- Two of these hold a water lance under a drone's cage, 120 mm apart along the lance.
- Lance: a drawn aluminium tube, 23 mm across with a 1 mm wall, running level. Its axis lies 35 mm below the cage floor.
- Cage floor: 3 mm plate with two 3.4 mm holes per hanger, 10 mm to each side of the lance's axis. Screws come from above.
- The hanging hose pulls 120 N down, 77 mm behind the rear hanger, which puts 197 N on that one.
- The jet pushes the lance backward with 50 N.
- The lance must be adjustable along its length at assembly, and its thin wall must not be dented.
- Wet service. 400 a year.

A thin tube wants an even grip all round, so I use a slit ring instead of a set screw. The hanger is milled from 6061 as one profile, 12 mm thick.

The bore is 0.15 mm over the tube, with chamfered mouths that won't score it. A 1.2 mm slit opens at the bottom, and one M3 screw through the ear below draws it shut. Slackened, it lets the lance slide to its place. Friction has to hold the jet's 50 N, shared by two hangers.

Above the ring the body stays 32 mm wide up to the floor. That gives the two M3 threads, 20 mm apart, a broad face to pull against, and at 197 N each screw takes about 100 N. The threads are 8 mm deep, more than the 5 mm that an M3 x 8 reaches through the floor.

CAD program (build123d, mm):

```python
"""Lance hanger."""

import math
from build123d import *

CLEAR = {3: 3.4, 4: 4.5}
PITCH = {3: 0.5, 4: 0.7, 6: 1, 12: 0.75, 20: 1.5}
SPOT_D = 6.4
SEAT = 0.15
SLIT = 1.2
EAR_W = 10
CAGE_Z = 398
FLOOR_T = 3
LANCE_Z = 360
LANCE_D = 23
HANGER_T = 12
HANGER_W = 32
HANGER_SCREW_Y = 10
LOW = (Align.CENTER, Align.CENTER, Align.MIN)
DOWN = (0, 0, -1)
FORE = (1, 0, 0)
LEFT = (0, 1, 0)
BOTH = (-1, 1)


def polar(radius, angle):
    return radius * math.cos(math.radians(angle)), radius * math.sin(math.radians(angle))


def bore(d, depth, along, *mouths):
    """Plain holes in the part being built."""
    with Locations(*[Plane(mouth, z_dir=along).location for mouth in mouths]):
        Cylinder(d / 2, depth, align=LOW, mode=Mode.SUBTRACT)


def blind_thread(m, depth, along, *mouths):
    """Tapped holes, with the tap drill three pitches deeper."""
    bore(m, depth, along, *mouths)
    bore(m - PITCH[m], depth + 3 * PITCH[m], along, *mouths)


def lead_in(d, size, along, *mouths):
    """Chamfers at the mouths of holes."""
    with Locations(*[Plane(mouth, z_dir=along).location for mouth in mouths]):
        Cone(d / 2 + size, d / 2 - size, 2 * size, align=LOW, mode=Mode.SUBTRACT)


def block(x, y, z, mode=Mode.ADD):
    """A box between two values on each axis."""
    with Locations((sum(x) / 2, sum(y) / 2, sum(z) / 2)):
        Box(abs(x[1] - x[0]), abs(y[1] - y[0]), abs(z[1] - z[0]), mode=mode)


def hollow_corners(sketch):
    """The vertices at which a sketch's outline turns inward."""
    face = sketch.faces()[0]
    ring = [Vector(*polar(0.05, 15 * k + 7), 0) for k in range(24)]
    return ShapeList(v for v in sketch.vertices() if sum(face.is_inside(Vector(v) + r) for r in ring) > 13)


def pinch_holes(along, *middles):
    """A spot face and a clearance hole in one ear, a thread in the other."""
    way = Vector(*along)
    mouths = [Vector(*p) - way * (EAR_W / 2) for p in middles]
    bore(SPOT_D, 10, -way, *mouths)
    bore(3, EAR_W + 3, way, *mouths)
    bore(CLEAR[3], EAR_W / 2, way, *mouths)


CAGE_BOTTOM = CAGE_Z - FLOOR_T
HANGER_UP = CAGE_BOTTOM - LANCE_Z
HANGER_PINCH = -LANCE_D / 2 - 8

with BuildPart() as hanger:
    with BuildSketch(Plane.YZ) as face:
        Circle(HANGER_W / 2)
        Rectangle(HANGER_W, HANGER_UP, align=(Align.CENTER, Align.MIN))
        with Locations((0, HANGER_PINCH + 6)):
            RectangleRounded(EAR_W, 20, 1)
        fillet(hollow_corners(face.sketch_local), 3.2)
    extrude(amount=HANGER_T / 2, both=True)
    bore(LANCE_D + SEAT, HANGER_T, FORE, (-HANGER_T / 2, 0, 0))
    for s in BOTH:
        lead_in(LANCE_D + SEAT, 0.5, (-s, 0, 0), (s * HANGER_T / 2, 0, 0))
    pinch_holes(LEFT, (0, 0, HANGER_PINCH))
    blind_thread(3, 8, DOWN, *[(0, s * HANGER_SCREW_Y, HANGER_UP) for s in BOTH])
    block((-HANGER_T, HANGER_T), (-SLIT / 2, SLIT / 2), (-HANGER_W, 0), Mode.SUBTRACT)

result = hanger.part
```
